Design the wheel that drives a milling spindle from a universal motor at 23,300 rpm. We want close to 6,000 rpm at the spindle.

The pinion is cut on the motor shaft: 9 teeth, normal module 1, 20° pressure angle, 17° left-hand helix, profile shift +0.4. Axes are parallel, 23.0 mm apart. The spindle is 12 mm across, with a 4 x 4 x 10 key standing to 7.5 mm from the axis. A spacer below and a circlip above leave 11 mm of length. Size it for 4 N m at the spindle, with shocks, running in grease. Build rate is 3,000 machines a year, one wheel in each.

23,300 over 6,000 asks for a ratio near 3.9, and 35 teeth give 3.89. With the pinion shifted by +0.4, I shift the wheel by −0.4, so the 23.0 mm centre distance still holds. The teeth are right-handed to match, thinned for 0.1 mm of backlash, and 37.8 mm over the tips.

I use all 11 mm of width. 4 N m at the 18.3 mm pitch radius is 219 N, or 20 N per mm of face. Shocks and a small fast pinion call for hard flanks, so the wheel is 16MnCr5: turned, broached, hobbed, case-hardened, then ground in the bore.

The bore is 0.02 mm tight on the spindle, so the wheel cannot rock on its key. The keyway reaches 7.8 mm from the axis, 0.3 mm clear of the key's top, and leaves over 8 mm of metal below the tooth roots. The body stays a plain disc, which hobs easily.

CAD program (CadQuery, mm):

```python
"""Spindle gear, drawn about the spindle's axis at its height in the machine: its lower face, on the spacer, is at z = 106."""

from math import acos, atan, cos, degrees, pi, radians, sin, tan
import cadquery as cq

MODULE = 1
GEAR_TEETH = 35
HELIX = 17
SHIFT = 0.4
BACKLASH = 0.1
GEAR_D = round(MODULE * (GEAR_TEETH / cos(radians(HELIX)) + 2 - 2 * SHIFT), 1)
GEAR_Z, GEAR_W, GEAR_BORE = 106, 11, 12
KEY_W = 4
KEY_TOP = 7.8
PRESS = 0.02


def gear_teeth(teeth, d, helix, shift, backlash, z0, z1):
    """Helical involute teeth of 20 degrees; at the wheel's lower face one of them lies on +x."""
    slant, pressure = cos(radians(helix)), tan(radians(20))
    pitch = MODULE * teeth / 2 / slant
    base, root, tip = pitch * cos(atan(pressure / slant)), pitch + MODULE * (shift - 1.25), d / 2
    middle = (base + tip) / 2
    involute = lambda r: tan(acos(min(base / r, 1))) - acos(min(base / r, 1))
    half = (pi / 2 + 2 * shift * pressure - backlash / MODULE) / teeth + involute(pitch)

    def flank(r, k, side):
        angle = 2 * pi * k / teeth + side * (half - involute(r))
        return r * cos(angle), r * sin(angle)

    twist = degrees(tan(radians(helix)) / pitch)
    section = cq.Workplane("XY", origin=(0, 0, z0)).moveTo(*flank(root, 0, -1))
    for k in range(teeth):
        if k > 0:
            section = section.lineTo(*flank(root, k, -1))
        section = (
            section.lineTo(*flank(base, k, -1))
            .threePointArc(flank(middle, k, -1), flank(tip, k, -1))
            .lineTo(*flank(tip, k, 1))
            .threePointArc(flank(middle, k, 1), flank(base, k, 1))
            .lineTo(*flank(root, k, 1))
        )
    return section.close().twistExtrude(z1 - z0, twist * (z1 - z0))


bore = (
    cq.Workplane("XY", origin=(0, 0, GEAR_Z))
    .circle((GEAR_BORE - PRESS) / 2)
    .extrude(GEAR_W)
)
keyway = cq.Workplane("XY", origin=(0, 0, GEAR_Z)).box(
    KEY_TOP, KEY_W, GEAR_W, centered=(False, True, False)
)

gear = gear_teeth(GEAR_TEETH, GEAR_D, HELIX, -SHIFT, BACKLASH, GEAR_Z, GEAR_Z + GEAR_W)
result = gear.cut(bore.union(keyway))
```
